This is the fixed magnetic core of a two-pole, three-phase motor that drives a vacuum pump's rotor at 60,000 rpm, so its field alternates at 1,000 Hz; it carries a winding of 8 turns a phase round a flux of 0.25 mWb. It stands on a shoulder, the datum, in an aluminium housing bored 48 mm for 22 mm above it and 45 mm below it, and a magnet in a 19.6 mm steel sleeve turns on the same axis from 1 mm below the shoulder to 21 mm above. The space is under fore-vacuum, where the rotor sheds heat poorly and may not pass 80 °C, so little heat may be raised in magnet and sleeve. Production is 1,500 motors a year.

At 1,000 Hz solid iron would overheat from eddy currents, so the core is a stack of 0.2 mm NO20 sheets. A 20 mm stack takes about 100, or 150,000 a year, which pays for a stamping die.

Twelve slots give two per pole and phase. The teeth between them are 2.6 mm wide with parallel sides. Behind the slots 4.47 mm of iron remains, and half the flux returns through it each way: 0.125 mWb / (4.47 x 20 mm²) = 1.4 T, which the steel carries without heavy saturation.

The slot mouths are only 1 mm wide. Wider ones would make the field ripple more as the magnet passes, and heat the sleeve and magnet, which cool poorly in vacuum. The 21 mm bore leaves 0.7 mm round the sleeve.

The outside is 47.94 mm, which leaves 0.06 mm on diameter for adhesive in the housing. The magnet overhangs the stack by 1 mm at each end.

The part in build123d (millimetres):

```python
"""Motor core."""

from build123d import *

BOND = 0.06
CORE_D = 48
CORE_H = 20
CORE_BORE, SLOTS, SLOT_FROM_D, SLOT_TO_D, TOOTH_W, SLOT_MOUTH = 21, 12, 24, 39, 2.6, 1  # narrow mouths keep eddy heat out of the sleeve


def motor_slots(liner):
    with BuildSketch() as slots:
        Circle(SLOT_TO_D / 2 - liner)
        Circle(SLOT_FROM_D / 2 + liner, mode=Mode.SUBTRACT)
        with PolarLocations(CORE_D / 4, SLOTS):
            Rectangle(CORE_D / 2, TOOTH_W + 2 * liner, mode=Mode.SUBTRACT)
    return slots.sketch


with BuildPart() as core:
    with BuildSketch():
        Circle((CORE_D - BOND) / 2)
        Circle(CORE_BORE / 2, mode=Mode.SUBTRACT)
        add(motor_slots(0), mode=Mode.SUBTRACT)
        with PolarLocations(CORE_BORE / 2, SLOTS, 180 / SLOTS):
            Rectangle(2 * (SLOT_FROM_D - CORE_BORE), SLOT_MOUTH, mode=Mode.SUBTRACT)
    extrude(amount=CORE_H)

result = core.part
```
